- Fixed upper support in a drone's nose, from which a 35 g camera pod hangs on rubber dampers.
- Datum: the pod's centre in plan; x across, y rearward.
- Dampers below: x ±15.5, y ±8; 4 mm necks, grooved for a 1 mm edge.
- Body bosses: only behind the pod, for 2 mm screws at x ±24, y 19 and 28.5.
- Nose panel in front: its back lies at y −17.7 and needs a stop near x ±17.
- Sensor on that panel: 24 mm wide, reaches back to y −9.8 at mid-width.
- Pod screws below, at x ±22.2, y ±5, heads 3.8 mm: driven from above with this piece in place. Leads climb there too.
- Another lead climbs at x 0, y 22.2.
- Dry air; 20,000 needed each year.

The bosses lie behind the pod, so this piece reaches forward from them like a fork. Everything is in one plane: a blank stamped from 1 mm 5052-H32, the thickness that the dampers' grooves take.

- The rear ears reach x ±27.5 to cover the four screws.
- Forward of y 14.5 the frame narrows to x ±19.6. That leaves the pod's screw heads, which start at 20.3, open to a driver, and the leads a way up.
- Two prongs run forward to y −17.6, 0.1 mm behind the nose panel, and stop it from being pushed in. The gap between them goes back to y −5 and clears the sensor.
- The rear edge is cut back to y 21 in the middle for the single lead.
- The front dampers carry 0.17 N at 16.5 mm from the weakest section, about 13 mm wide: 2.8 / 2.2 mm³ = 1.3 MPa. Even ten times that in a jolt is far below yield.

The part in CadQuery (millimetres):

```python
"""Damper frame."""

import math
import cadquery as cq

CORNERS = [(-1, -1), (1, -1), (1, 1), (-1, 1)]  # front right, front left, rear left, rear right
POD_Y = -78.5
CLEAR = 2.3
FIT = 0.1                           # gap between the prongs and the nose panel
KNEES = {-1: (24, -50), 1: (21.7, 52)}  # only the -50 is used: y of the rear pair of screws, from the drone's origin like POD_Y and PANEL_Y
PANEL_Y = -98.4
PANEL_BACK = 2.2
DAMPER_X = 15.5
DAMPER_Y = 8
DAMPER_NECK = 4
SHEET = 1
FRAME_SCREWS = [(x, y) for x in (-24, 24) for y in (-59.5, KNEES[-1][1])]

DAMPERS = [(sx * DAMPER_X, sy * DAMPER_Y) for sx, sy in CORNERS]


def stamped(half):
    return half + [(-x, y, r) for x, y, r in half[::-1]]


PRONG_Y = PANEL_Y + PANEL_BACK + FIT - POD_Y
FRAME_EDGE = stamped([(11, -5, 2), (14, PRONG_Y, 1), (19.6, PRONG_Y, 1), (19.6, 14.5, 2), (27.5, 14.5, 2), (27.5, 31.5, 2), (19, 31.5, 2), (12, 21, 3)])
FRAME_HOLES = [(x, y, DAMPER_NECK) for x, y in DAMPERS] + [(x, y - POD_Y, CLEAR) for x, y in FRAME_SCREWS] + [(0, 8.5, 18)]

plate = cq.Workplane("XY").polyline([(x, y) for x, y, _ in FRAME_EDGE]).close().extrude(SHEET)

for radius in (1, 2, 3):
    corners = [(x, y) for x, y, r in FRAME_EDGE if r == radius]
    plate = (
        plate.edges("|Z")
        .filter(lambda e: any(math.hypot(e.Center().x - x, e.Center().y - y) < 0.01 for x, y in corners))
        .fillet(radius)
    )

plate = plate.faces(">Z").workplane(origin=(0, 0, 0))
for x, y, d in FRAME_HOLES:
    plate = plate.pushPoints([(x, y)]).hole(d)

result = plate
```
